We need the ledge that carries the battery hatch on a survey drone's fuselage; 40 a year.

Datum: nose tip, y aft, z up from the ground, x from the middle plane. The shell is 1 mm thick and widest at z = 222. Half width and crown height are 98 and 324 at y = 220, and 108 and 337 at y = 340.

The hatch is flush and 1 mm thick. Its half outline runs through (44, 152), (77, 205) and (77, 443) in x and y, with 25 mm corners. Two M4 thumb screws hold it on the centreline at y = 166 and 430. Each keeps a 7 mm washer, 0.8 mm thick, under the hatch.

A battery 127 mm wide over its straps, from y = 212 to 412, must lift out. A hard landing squeezes each long edge of the opening with about 240 N. Expect sun and dust.

The ledge must follow a doubly curved shell and also hold threads, so I print it in PA12. At 40 a year a mould would not pay.

It is 1.8 mm thick and reaches 7 mm to each side of the hatch line: the outer half is bonded under the shell and the inner half carries the hatch. That leaves 140 mm of clear width for the 127 mm battery.

A thin flat ledge would buckle easily along the straight sides. Each inner edge therefore turns down into a 1.8 mm lip from y = 213 to 417. Its resistance to the 240 N squeeze still needs a test.

At each screw a 26 × 14 mm tongue carries an 11 mm boss for a heat-set M4 insert. An 8 mm recess above the insert takes the retaining washer, so the hatch still closes flush.

The model, in CadQuery:

```python
"""Top rim."""

import math
import cadquery as cq

SEAM_Z = 222  # the upper and lower shell meet here
HULL = [  # station, half width, keel, crown
    (0, 6, 205, 217), (8, 18, 196, 229), (25, 32, 185, 246), (55, 49, 171, 267), (120, 76, 147, 299), (220, 98, 131, 324),
    (340, 108, 125, 337), (460, 106, 128, 339), (600, 94, 140, 328), (750, 77, 158, 311), (900, 60, 174, 294),
    (1100, 42, 189, 274), (1250, 34, 196, 264), (1400, 32, 197, 262)]
HULL_FULLNESS = 2.2  # 2 would be an ellipse
HULL_FROM, HULL_TO = 25, 1400  # the formed shells end at a nose cap and a tail ring
HULL_WALL = 1.0
TOP_HATCH = [(44, 152), (77, 205), (77, 443)]  # corners of the left half
HATCH_CORNER = 25
RIM_IN = 7
RIM_OUT = 7
RIM_WALL = 1.8
RIM_FROM_SEAM = 55  # the top rim ends this far from the seam, where the wall grows steep
RIM_LIP = [(213, 286), (417, 302)]  # the top rim's long inner edges turn down, and stiffen the opening in a landing: station and underside at each end
TOP_SCREWS = (166, 430)
INSERT_HOLE = (5, 12)  # diameter and depth, for an M4 heat-set insert
RETAINER, RETAINER_SINK = (7, 0.8), 2.6  # keeps a thumb screw in the hatch, and lies in a recess of the rim


def steps(a, b, count, bias=1.0):
    return [a + (b - a) * (k / count) ** bias for k in range(count + 1)]


def between(rows, at):
    """The row at a station, on smooth curves through the given rows that never overshoot them."""
    k = min(max(sum(r[0] <= at for r in rows) - 1, 0), len(rows) - 2)
    h, out = rows[k + 1][0] - rows[k][0], []
    t = (at - rows[k][0]) / h
    for c in range(1, len(rows[0])):
        rates = [(b[c] - a[c]) / (b[0] - a[0]) for a, b in zip(rows, rows[1:])]
        slopes = [rates[0], *(2 * p * q / (p + q) if p * q > 0 else 0 for p, q in zip(rates, rates[1:])), rates[-1]]
        out.append((1 + 2 * t) * (1 - t) ** 2 * rows[k][c] + t * (1 - t) ** 2 * h * slopes[k] + t * t * (3 - 2 * t) * rows[k + 1][c] + t * t * (t - 1) * h * slopes[k + 1])
    return out


def oval_arc(y, side, inset=0.0):
    """The upper (1) or lower (-1) half of the hull's section at station y, from left to right, `inset` under the surface."""
    def surface(row, y, turn):
        half, low, high = row
        z = min(max(SEAM_Z, low + 0.3 * (high - low)), high - 0.3 * (high - low))
        c, s = math.cos(math.radians(turn)), math.sin(math.radians(turn))
        r = (abs(c) ** HULL_FULLNESS + abs(s) ** HULL_FULLNESS) ** (-1 / HULL_FULLNESS)
        return cq.Vector(half * r * c, y, z + (high - z if s > 0 else z - low) * r * s)

    here, next_row, points = between(HULL, y), between(HULL, y + 0.01), []
    for turn in steps(0, side * 180, 12):
        p = surface(here, y, turn)
        n = (surface(next_row, y + 0.01, turn) - p).cross(surface(here, y, turn + 0.01) - surface(here, y, turn - 0.01)).normalized()
        points.append(p - cq.Vector(n.x, 0, n.z if 0 < abs(turn) < 180 else 0) * (inset / (n.x ** 2 + n.z ** 2)))
    ways = [cq.Vector(0, 0, way * side * (p - q).Length) for way, p, q in ((1, *points[:2]), (-1, *points[-2:]))]
    return cq.Edge.makeSpline(points, tangents=ways, parameters=[float(k) for k in range(len(points))], scale=False)


HULL_STATIONS = steps(HULL_FROM, HULL_TO, 26, 1.35)


def hull_body(inset=0.0):
    sections = [cq.Wire.assembleEdges([oval_arc(y, side, inset) for side in (1, -1)]) for y in HULL_STATIONS]
    return cq.Workplane(obj=cq.Solid.makeLoft(sections))


def hull_shell(side, outer=0.0, inner=HULL_WALL):
    sections = []
    for y in HULL_STATIONS:
        o, i = (oval_arc(y, side, inset) for inset in (outer, inner))
        sections.append(cq.Wire.assembleEdges([
            o, cq.Edge.makeLine(o.endPoint(), i.endPoint()), i, cq.Edge.makeLine(i.startPoint(), o.startPoint())]))
    return cq.Workplane(obj=cq.Solid.makeLoft(sections))


def crown(hull, y):
    """The plane that touches the top of the hull at station y, with its normal out of the surface."""
    ray = cq.Edge.makeLine(cq.Vector(0, y, SEAM_Z), cq.Vector(0, y, 400))
    point = max(ray.intersect(hull.val()).Vertices(), key=lambda v: v.Z).Center()
    normal = hull.faces(">Z").val().normalAt(point)
    return cq.Plane(origin=point, xDir=(1, 0, 0), normal=normal)


def post(plane, d, zs):
    return cq.Workplane(plane).workplane(offset=zs[0]).circle(d / 2).extrude(zs[1] - zs[0])


def hatch_plan(half, grow):
    return (
        cq.Workplane("XY")
        .polyline([*half, *((-x, y) for x, y in half[::-1])])
        .close()
        .offset2D(grow, "intersection")
        .extrude(400)
        .edges("|Z")
        .fillet(HATCH_CORNER + grow)
    )


def rim_lips():
    outside = TOP_HATCH[-1][0] - RIM_IN + RIM_WALL
    return (
        cq.Workplane("YZ", origin=(outside, 0, 0))
        .polyline([*RIM_LIP, *((y, 400) for y, _ in RIM_LIP[::-1])])
        .close()
        .extrude(-2 * RIM_WALL)
        .mirror("YZ", union=True)
        .intersect(hull_body(HULL_WALL + RIM_WALL / 2))
    )


screw_tabs = (
    cq.Workplane("XY")
    .pushPoints([(0, y) for y in TOP_SCREWS])
    .rect(26, 14)
    .extrude(400)
    .edges("|Z")
    .fillet(6)
)
plan = hatch_plan(TOP_HATCH, RIM_OUT).cut(hatch_plan(TOP_HATCH, -RIM_IN)).union(screw_tabs)

rim = (
    hull_shell(1, HULL_WALL + 0.1, HULL_WALL + 0.1 + RIM_WALL)
    .union(rim_lips())
    .intersect(plan)
    .cut(cq.Workplane("XY", origin=(0, 750, SEAM_Z)).box(300, 1500, 2 * RIM_FROM_SEAM))
)

hull = hull_body()
for y in TOP_SCREWS:
    top = crown(hull, y)
    rim = (
        rim.union(post(top, 11, (-11, -2)))
        .cut(post(top, INSERT_HOLE[0], (-INSERT_HOLE[1], 3)))
        .cut(post(top, RETAINER[0] + 1, (-RETAINER_SINK, 0)))
    )

result = rim
```
